A wheel rocker on our transport robot swings on a pin held by an inner wall and an outer lug. I need the piece that closes the space under the pin into a stiff box. Take the rear wall's front face as x = 0 and the floor plate's top as z = 0. A cross rib stands at x = 149.8 and is 28.8 high. The inner wall and the lug are 76.15 apart, 6.35 thick and at least 28 high. All are S355, and the floor plate is 3 mm. The pin lies at x = 87, z = 66.5, and the rocker can come down to z = 28. The pin pushes the lug up with about 3 kN, 83 mm outboard of the inner wall. Your piece must tie all four walls together and leave no sealed cavity when it is joined. The chassis is painted afterwards. We build 400 a year.

The lug's 3 kN at 83 mm make about 250 N m of twist. An open tray of plates would wind up under that; a closed cell carries it as shear round its walls. The cell is about 82.5 x 21.6 mm between wall centres, so 1.9 mm sheet sees 250,000/(2 x 1,782 x 1.9) = 37 MPa, little for S355.

I laser-cut a strip and fold it twice into a shallow channel. Its two legs stand on the floor plate against the rear wall and the rib, and its side edges meet the wall and the lug. All four edges can be welded from above. It is 75.95 wide and 149.0 long. The width leaves 0.1 mm at each side edge to drop it in. That is enough for a laser-cut width but not for the length: two folds hold it to about 0.3 mm, so a channel meant to be 149.6 can come out at 149.9 and jam in its 149.8 gap. At 149.0 mm a long one is 149.3 and still drops in, and 0.4 mm is left at each leg for the weld to bridge. At 21 mm high it stays 7 mm below the rocker's lowest point and leaves the walls' upper edges free for the weld. A 6 mm hole under the pin vents the box while the last seam closes it.

The model, in CadQuery:

```python
"""Pivot cap. Closes the box that carries the pivot's twist from the lug to the rear bulkhead.

x runs from the wheel's axle: the rear bulkhead's front face, the brief's x = 0, lies at x = -272. z = 0 is the floor plate's top.
"""

import cadquery as cq

THIN = 1.9
PLATE = 6.35
THICK = 12.7
SLIP = 0.1
FOLD_GAP = 0.4  # at each leg: two folds hold the cap's length to about 0.3 only
PIVOT_X = -185
ROCKER_Y = 300
BUSH_WALL = 1.5
WEB_Y = 232
VENT_D = 6
BUFFER_RIB_X, PIVOT_CAP_H = -119, 21  # web, lug, rib, rear bulkhead and cap close a box under each rocker
REAR_WALL_X = -272
PIVOT_LUG_Y = ROCKER_Y + THICK + BUSH_WALL + 3 * SLIP


def folded(x0, x1, height, thick, wide):
    """Sheet bent down at both ends, x0 to x1 outside, with an inside radius of one thickness."""

    def block(inset, radius):
        return (
            cq.Workplane("XY", origin=((x0 + x1) / 2, 0, 0))
            .box(x1 - x0 - 2 * inset, wide, height - inset, centered=(True, True, False))
            .edges("|Y and >Z")
            .fillet(radius)
        )

    return block(0, 2 * thick).cut(block(thick, thick))


PIVOT_SPAN = PIVOT_LUG_Y - WEB_Y - PLATE
PIVOT_CAP_XS, PIVOT_CAP_W = (REAR_WALL_X + FOLD_GAP, BUFFER_RIB_X - FOLD_GAP - PLATE / 2), PIVOT_SPAN - 2 * SLIP

vent = cq.Workplane("XY").center(PIVOT_X, 0).circle(VENT_D / 2).extrude(PIVOT_CAP_H)

result = folded(*PIVOT_CAP_XS, PIVOT_CAP_H, THIN, PIVOT_CAP_W).cut(vent)
```
